This beam joins a filling robot's columns, 435 mm apart, and guides its crossing head. Datum: rear face, mid-length, mid-height; millimetres.

- Columns: M5 screws 11 and 44 ahead, 4 mm pins 20.5 ahead, all 53 up and down.
- Two rails, 12 wide and 406 long, 28.5 up and down, each with 16 M3 at 25 pitch, centred on mid-length. Rail with block is 13 high; the carriage's face runs 29 ahead. The carriage is 95 high and reaches out forwards; from 55 ahead it is 116 high.
- Behind, 180 left: motor, 38.1 spigot, M4 on a 47.14 square; its hood's M3 screws, 140 and 195 left, 50.5 up and down.
- 180 right: M6 idler stud, adjustable 2 outward, 7 inward.
- End stops: M4 from behind, 211 out, 33 up and down.
- Cable chain, 18 wide, on top, centred 9 behind; M3 at 200 and 207 left.
- Belt-clamp key from below, 20.6 and 29.4 left, 29 ahead.

Load: 5 kg head, plus 5 kg tool 199 ahead. 100 yearly.

The carriage must reach out along the whole length, so the section is a channel open to the front. Extruded 6063 gives that shape without milling it from solid. Ends, rail seats and holes are machined afterwards.

The section is 116 mm high and 54 mm deep. Its inside height of 97 mm leaves the carriage 1 mm above and below, and its depth ends 1 mm short of the carriage's higher front. The 9.5 mm flanges keep at least 2 mm of metal round the M5 end threads. The web is 6 mm thick.

Rail seats lie 16 mm ahead of the rear face, which is 29 less the guide's 13. Both are milled in one set-up. A 2 mm shoulder aligns the lower rail; the upper has 0.5 mm free and follows it.

A 15.6 x 6.6 mm slot gives the idler its 9 mm. The top carries a shelf 4 mm thick and 20 mm deep for the chain, and the lower flange has two 7 mm key holes. An open channel twists more than a box; I accept that for the access.

The model, in CadQuery:

```python
"""Beam, lying on its back. From the brief's datum, X (u) runs left as seen from the front, Y (v) down and Z (w) ahead."""

import math
import cadquery as cq

SPAN_HALF = 217.5
COLUMN_FACE_WALL = 6
BEAM_HALF, BEAM_FRONT, BEAM_BACK, BEAM_FLANGE = 58, 2, 56, 9.5
SHELF_BACK, SHELF_T = 76, 4
Y_RAIL_V = 28.5
W_FLOOR = 6
W_BLOCK = 29
RAIL_W, RAIL_H, RAIL_PITCH, GUIDE_HEIGHT = 12, 8, 25, 13  # MGN12
RAIL_L = 406
RAIL_COUNTERBORE = 4.5
W_Y_SEAT = W_BLOCK - GUIDE_HEIGHT
END_U = 204
PULLEY_U = 180
MOTOR_BOLTS = 47.14
MOTOR_SPIGOT = 38.1
MOTOR_FLANGE = 5
BELT_KEY_U = 25
BELT_KEY_D = 7
IDLER_OUT, IDLER_IN = 2, 7  # the idler moves out to tension the belt, and in to let it over the flanges
HOOD_V = 42
HOOD_T = 1.2
CHAIN_Y = 65
CHAIN_START = -212
PITCH = {3: 0.5, 4: 0.7, 5: 0.8}
CLEARANCE = {4: 4.5, 6: 6.6}
RUN_OUT = {3: 1, 4: 1.5, 5: 1.6}
FIT = 0.02
LEAD_IN = 0.3
DRILL_POINT = 140

UNDERSIDE = cq.Plane(origin=(0, 0, 0), xDir=(1, 0, 0), normal=(0, 0, -1))
RAIL_SEAT = cq.Plane(origin=(0, 0, W_Y_SEAT), xDir=(1, 0, 0), normal=(0, 0, 1))
END_FACES = [cq.Plane(origin=(side * SPAN_HALF, 0, 0), xDir=(0, side, 0), normal=(side, 0, 0)) for side in (-1, 1)]


def tan(degrees):
    return math.tan(math.radians(degrees))


def both(*values):
    return [sign * v for v in values for sign in (-1, 1)]


def grid(first, second):
    return [(a, b) for a in first for b in second]


def turned(plane, points, profile):
    """A closed profile of (diameter, z) points, revolved about the plane's normal at each point."""
    solid = (
        cq.Workplane("XZ")
        .polyline([(d / 2, z) for d, z in profile])
        .close()
        .revolve(360, (0, 0), (0, 1))
        .val()
    )
    return cq.Workplane(plane).pushPoints(points).eachpoint(lambda loc: solid.moved(loc), True)


def pointed(d, z, angle=DRILL_POINT):
    """The end of a drilled hole whose full diameter stops at z."""
    return [(d, z), (0, z - d / 2 / tan(angle / 2))]


def tapped(plane, points, d, depth):
    core = d - PITCH[d]
    return turned(plane, points, [(0, 0), (d, 0), (d, -depth), (core, -depth), *pointed(core, -depth - RUN_OUT[d])])


def reamed(plane, points, d, depth):
    pilot = round(d) - 0.2
    return turned(plane, points, [(0, 0), (d + 2 * LEAD_IN, 0), (d, -LEAD_IN), (d, -depth), (pilot, -depth),
                                  *pointed(pilot, -depth - 1)])


def bored(plane, points, d, depth):
    """A through bore with a lead-in for a spigot or barrel."""
    return turned(plane, points, [(0, 0), (d + 1, 0), (d, -0.5), (d, -depth), (0, -depth)])


def rail_holes(pitch, length):
    holes = round(length / pitch)
    return [(k - (holes - 1) / 2) * pitch for k in range(holes)]


def beam_section():
    """The beam's extrusion in v and w: an open channel with two rail lands, and a shelf behind for the drag chain."""
    depth, inner = BEAM_BACK - BEAM_FRONT, BEAM_HALF - BEAM_FLANGE
    land_in, land_out, shoulder = Y_RAIL_V - 8.5, Y_RAIL_V + 9.5, W_Y_SEAT + 2
    seat_low, seat_high = Y_SEAT_V
    return [
        (-BEAM_HALF, BEAM_BACK - SHELF_BACK),
        (SHELF_T - BEAM_HALF, BEAM_BACK - SHELF_BACK),
        (SHELF_T - BEAM_HALF, 0),
        (BEAM_HALF, 0),
        (BEAM_HALF, depth),
        (inner, depth),
        (inner, W_FLOOR),
        (land_out, W_FLOOR),
        (land_out, shoulder),
        (seat_high, shoulder),
        (seat_high, W_Y_SEAT),
        (land_in, W_Y_SEAT),
        (land_in, W_FLOOR),
        (-land_in, W_FLOOR),
        (-land_in, W_Y_SEAT),
        (seat_low, W_Y_SEAT),
        (seat_low, shoulder),
        (-land_out, shoulder),
        (-land_out, W_FLOOR),
        (-inner, W_FLOOR),
        (-inner, depth),
        (-BEAM_HALF, depth),
    ]


Y_SEAT_V = (-Y_RAIL_V - RAIL_W / 2 - 0.5, Y_RAIL_V + RAIL_W / 2)  # the lower rail bears on its shoulder


def make_beam():
    beam = (
        cq.Workplane("YZ")
        .polyline(beam_section())
        .close()
        .extrude(SPAN_HALF, both=True)
        .edges("|X")
        .edges(">Z")
        .edges(">Y or <Y")
        .fillet(4)
    )

    # the shoulders stop short of the ends
    relief = SPAN_HALF - (END_U - 1)
    beam = beam.cut(
        cq.Workplane(RAIL_SEAT)
        .pushPoints([(u, 0) for u in both(SPAN_HALF - relief / 2)])
        .rect(relief, 80)
        .extrude(W_BLOCK - W_Y_SEAT)
    )

    # the motor's spigot bore and screws, and the idler stud's slot
    beam = beam.cut(bored(UNDERSIDE, [(PULLEY_U, 0)], MOTOR_SPIGOT + 0.1, W_FLOOR))
    beam = beam.cut(
        cq.Workplane("XY")
        .center(-PULLEY_U + (IDLER_IN - IDLER_OUT) / 2, 0)
        .slot2D(CLEARANCE[6] + IDLER_IN + IDLER_OUT, CLEARANCE[6])
        .extrude(W_FLOOR)
    )
    motor_bolts = [(PULLEY_U + u, v) for u, v in grid(both(MOTOR_BOLTS / 2), both(MOTOR_BOLTS / 2))]
    beam = beam.cut(tapped(UNDERSIDE, motor_bolts, 4, 10 - MOTOR_FLANGE + RUN_OUT[4]))

    # rail screws
    grip = RAIL_H - RAIL_COUNTERBORE
    rail_points = grid(rail_holes(RAIL_PITCH, RAIL_L), both(Y_RAIL_V))
    beam = beam.cut(tapped(RAIL_SEAT, rail_points, 3, RAIL_H + 2 - grip + RUN_OUT[3]))
    beam = beam.cut(
        cq.Workplane("XY")
        .pushPoints(grid(both(211), both(33)))
        .circle(CLEARANCE[4] / 2)
        .extrude(W_Y_SEAT)
    )

    # hood screws
    beam = beam.cut(tapped(UNDERSIDE, grid((140, 195), both(HOOD_V + 8.5)), 3, 6 - HOOD_T + RUN_OUT[3]))

    # for the belt clamp's key
    beam = beam.cut(
        cq.Workplane("XZ", origin=(0, BEAM_HALF, 0))
        .pushPoints([(BELT_KEY_U + u, 29) for u in both(4.4)])
        .circle(BELT_KEY_D / 2)
        .extrude(BEAM_FLANGE)
    )

    # drag chain screws, through the shelf
    beam = beam.cut(
        cq.Workplane("XZ", origin=(0, -BEAM_HALF, 0))
        .pushPoints([(-CHAIN_START - u, BEAM_BACK - CHAIN_Y) for u in (5, 12)])
        .circle(3 / 2)
        .extrude(-SHELF_T)
    )

    # screws and dowels to the columns
    screw_points = grid(both(53), (BEAM_BACK - 12, BEAM_BACK - 45))
    dowel_points = grid(both(53), [BEAM_BACK - 35.5])
    for face in END_FACES:
        beam = beam.cut(tapped(face, screw_points, 5, 16 - COLUMN_FACE_WALL + RUN_OUT[5]))
        beam = beam.cut(reamed(face, dowel_points, 4 - FIT, 8))
    return beam


result = make_beam()
```
